A clear sliding cover, 3 mm thick, closes the front of our 4 °C sample room, and too much heat comes through it. Add insulation on top that travels with the cover.

Datum: x from the mid-plane, y from the case's rear, z from the bench. The cover's top is at z 119, from y 322 to 484. Its edges run in rails whose inner faces are at x ±115. At the front an upturned handle, 120 wide, has its rear face at y 489; users hook three fingers behind it and need 20 mm there.

The cover slides forward out of the machine. Fixed above it are a plate at x 104 to 132 with its underside at z 125, the upright sheet that carries it, from x 92 outward with its lower edge at z 124.5, a bracket beyond x -100 at z 124, and leads and a tube that come down to about z 127 outside x ±89. The needles work behind y 322; their air hose loops forward to y 325.5, and dips to about z 125 when they are down. 250 a year.

I use 10 mm of closed-cell foam, bonded to the cover. It reaches z 129, higher than the fixed plate and the lowest leads, so its width has to stay inside them: 172, or x ±86, leaves 3 to the ±89 limit along the whole slide. A thinner pad could be wider, but would insulate less where most of the cover is.

It runs from y 330 to 482, 8 short of the cover's rear edge beside the needles, which leaves 4.5 to their air hose, and 2 short of the front.

With a straight front edge only 7 mm would remain behind the handle. A notch 60 wide and 18 deep in the middle makes that 25, enough for three fingers. Its inner corners are R8, so the foam does not tear from there. The pad's four outer corners are R5 and less apt to catch and peel; the two at the notch's mouth stay square.

A steel-rule die cuts it in one stroke.

CAD program (FreeCAD, mm):

```python
"""Lid pad. Lies on the cooling cover, and leaves room for the fingers behind its handle."""

import FreeCAD as App
import Part
from FreeCAD import Vector

PAD = 10
LID_Z = 116
T_LID = 3
LID_PAD = (172, (330, 482))


def block(xs, ys, zs, r):
    """A block between pairs of coordinates, with its edges along z rounded."""
    (x0, x1), (y0, y1), (z0, z1) = xs, ys, zs
    box = Part.makeBox(x1 - x0, y1 - y0, z1 - z0, Vector(x0, y0, z0))
    return box.makeFillet(r, [e for e in box.Edges if e.BoundBox.ZLength > (z1 - z0) / 2])


def span(size, middle=0):
    return middle - size / 2, middle + size / 2


(width, ys), zs = LID_PAD, (LID_Z + T_LID, LID_Z + T_LID + PAD)
pad = block(span(width), ys, zs, 5)
pad = pad.cut(block(span(60), span(36, ys[1]), zs, 8))

result = pad
Part.show(result)
```
